- Job: lift and turn the soil slice that comes off a ploughshare, throwing it to the right of travel. The slice is 290 mm wide and up to 180 mm deep.
- Datum: the share's point; x along its cutting edge, y up its slope, z square to the supporting plate's face.
- The share lies on the same plate, is 10 mm thick and ends at y 110, from x 68 to 380.
- The plate ends at y 172. It has tapped M8 holes at (150, 130), (240, 156) and (330, 130).
- A stay holds the rear wing with one M8 screw at x 750, y 331, z 64, where the surface has turned up by 45 degrees.
- Load: its part of a 4,800 N draught, with stones and constant scouring.
- The soil side must be smooth.
- 2 a year.

Soil scours this surface all day, so it is 6 mm wear steel of 450 HB. A pressed, doubly curved board would need a die, which two a year cannot pay for. Mine bends one way only: it is laser-cut flat and then rolled.

The first 175 mm up the slope stay flat, so all three foot screws sit on flat metal. From there the back curves at a radius of 220 mm, which passes through the stay's point at 45 degrees and carries on to turn the slice over. The lower edge starts at y 112, 2 mm behind the share. The share's face stands 4 mm higher, so soil steps down onto the board and meets no edge there. But sticky soil lodges behind so deep a step, so the soil side is not yet smooth across this joint. The share's face must be ground to a slope from y 85 to y 110, clear of its screws, down to 7 mm thick at the rear edge. It then stands only 1 mm above the board.

The outline sweeps back to a long wing, about 800 mm along the edge in all. Its one screw to the stay keeps the soil from bending the wing. All four holes are drilled and countersunk after rolling, so that no screw head catches soil.

CAD program (FreeCAD, mm):

```python
"""Far mouldboard. It is built mirrored: y runs down the slope here, so a hole that the brief puts at y 130 lies at y -130."""

import math
import FreeCAD as App
import Part
from FreeCAD import Vector


def sin(angle):
    return math.sin(math.radians(angle))


def cos(angle):
    return math.cos(math.radians(angle))


def polar(centre, radius, angle):
    return centre[0] + radius * cos(angle), centre[1] + radius * sin(angle)


CLEAR = {8: 9}
SUNK_HEAD = 2.24  # a countersink, in screw diameters
BOARD_BOLTS = [(150, 130), (240, 156), (330, 130)]
BOARD_T, BOARD_FLAT, BOARD_R, BOARD_VIEW = 6, 175, 220, 45
BOARD_OUTLINE = [(72, 79), (385, 79), (455, 112, 100), (720, 158, 150), (950, 295, 55), (790, 340, 150), (490, 360, 400), (205, 285, 20)]  # seen square to the board where it has turned up by 45 degrees
WING_AT = (750, 45)


def route(points):
    """Closed lines through (x, y) or (x, y, corner radius), with an arc in each corner that has a radius."""
    corners = []
    for k, point in enumerate(points):
        p = Vector(point[0], point[1], 0)
        if len(point) < 3:
            corners.append((p, None, p))
            continue
        before, after = points[k - 1], points[(k + 1) % len(points)]
        r = point[2]
        a = (Vector(before[0], before[1], 0) - p).normalize()
        b = (Vector(after[0], after[1], 0) - p).normalize()
        half = a.getAngle(b) / 2
        corners.append((p + a * (r / math.tan(half)), p + (a + b).normalize() * (r / math.sin(half) - r), p + b * (r / math.tan(half))))
    edges = []
    for k, (start, middle, end) in enumerate(corners):
        if middle is not None:
            edges.append(Part.Arc(start, middle, end).toShape())
        following = corners[(k + 1) % len(corners)][0]
        if (following - end).Length > 1e-6:
            edges.append(Part.LineSegment(end, following).toShape())
    return edges


def crossing(a, b, y):
    """The point at y on the line from a to b."""
    return a[0] + (b[0] - a[0]) * (y - a[1]) / (b[1] - a[1]), y


def radial_prism(edges, axis, near, far, steps=60):
    """The outline laid on the bend along the view, then carried square to the bend, between two planes below its axis."""
    near_edges, far_edges = [], []
    scale = far / near
    for edge in edges:
        first, last = edge.ParameterRange
        points = []
        for k in range(steps + 1):
            p = edge.valueAt(first + (last - first) * k / steps)
            rise = p.y - axis.y
            points.append(Vector(p.x, axis.y + near * rise / math.sqrt(BOARD_R**2 - rise**2), axis.z - near))
        curve = Part.BSplineCurve()
        curve.interpolate(points)
        near_edges.append(curve.toShape())
        wider = curve.copy()
        for k, p in enumerate(curve.getPoles(), 1):
            wider.setPole(k, Vector(p.x, axis.y + (p.y - axis.y) * scale, axis.z + (p.z - axis.z) * scale))
        far_edges.append(wider.toShape())
    faces = [Part.makeRuledSurface(a, b) for a, b in zip(near_edges, far_edges)]
    faces += [Part.Face(Part.Wire(near_edges)), Part.Face(Part.Wire(far_edges))]
    skin = Part.makeCompound(faces)
    skin.sewShape()
    return Part.makeSolid(skin)


def countersink(d, x, y, z, frame=App.Placement()):
    """A through hole for an ISO 10642 screw, from the face at z downward."""
    neck = (CLEAR[d] - SUNK_HEAD * d) / 2
    hole = Part.makeCylinder(CLEAR[d] / 2, neck + 30, Vector(0, 0, -30))
    head = Part.makeCone(CLEAR[d] / 2, SUNK_HEAD * d / 2 + 1, 1 - neck, Vector(0, 0, neck))
    mouth = frame * App.Placement(Vector(x, y, z), App.Rotation())
    return hole.fuse(head).transformed(mouth.toMatrix())


# on the board's back, at the stay's screw
WING = App.Placement(Vector(WING_AT[0], BOARD_FLAT, BOARD_R), App.Rotation(Vector(1, 0, 0), WING_AT[1])) * App.Placement(Vector(0, 0, -BOARD_R), App.Rotation())


def make_far_mouldboard():
    """Flat where it is bolted to the supporting plate."""
    centre = (BOARD_FLAT, BOARD_R)
    view = App.Placement(Vector(0, 0, 0), App.Rotation(Vector(1, 0, 0), BOARD_VIEW))

    # the flat
    reach = Part.Face(Part.Wire(route(BOARD_OUTLINE))).translated(Vector(0, 0, -400)).extrude(Vector(0, 0, 800))
    reach = reach.transformed(view.toMatrix())
    flat = Part.makePlane(1000, BOARD_FLAT).common(reach).Faces[0].extrude(Vector(0, 0, BOARD_T))

    # the bend, with a corner in its outline where it leaves the flat
    join = BOARD_FLAT * cos(BOARD_VIEW)
    points = [
        *BOARD_OUTLINE[:3],
        crossing(BOARD_OUTLINE[2], BOARD_OUTLINE[3], join),
        *BOARD_OUTLINE[3:],
        crossing(BOARD_OUTLINE[-1], BOARD_OUTLINE[0], join),
    ]
    axis = view.inverse().multVec(Vector(0, *centre))
    sides = radial_prism(route(points), axis, 140, 230).transformed(view.toMatrix())
    back = [Vector(0, *polar(centre, BOARD_R, a)) for a in (-90, -40, 10)]
    front = [Vector(0, *polar(centre, BOARD_R - BOARD_T, a)) for a in (-90, -40, 10)]
    section = Part.Wire([
        Part.Arc(*back).toShape(),
        Part.LineSegment(back[2], front[2]).toShape(),
        Part.Arc(*front[::-1]).toShape(),
        Part.LineSegment(front[0], back[0]).toShape(),
    ])
    bend = Part.Face(section).extrude(Vector(1000, 0, 0)).common(sides)

    board = flat.fuse(bend).removeSplitter()
    for x, y in BOARD_BOLTS:
        board = board.cut(countersink(8, x, y, BOARD_T))
    board = board.cut(countersink(8, 0, 0, BOARD_T, WING))
    return board.mirror(Vector(0, 0, 0), Vector(0, 1, 0))


result = make_far_mouldboard()
Part.show(result)
```
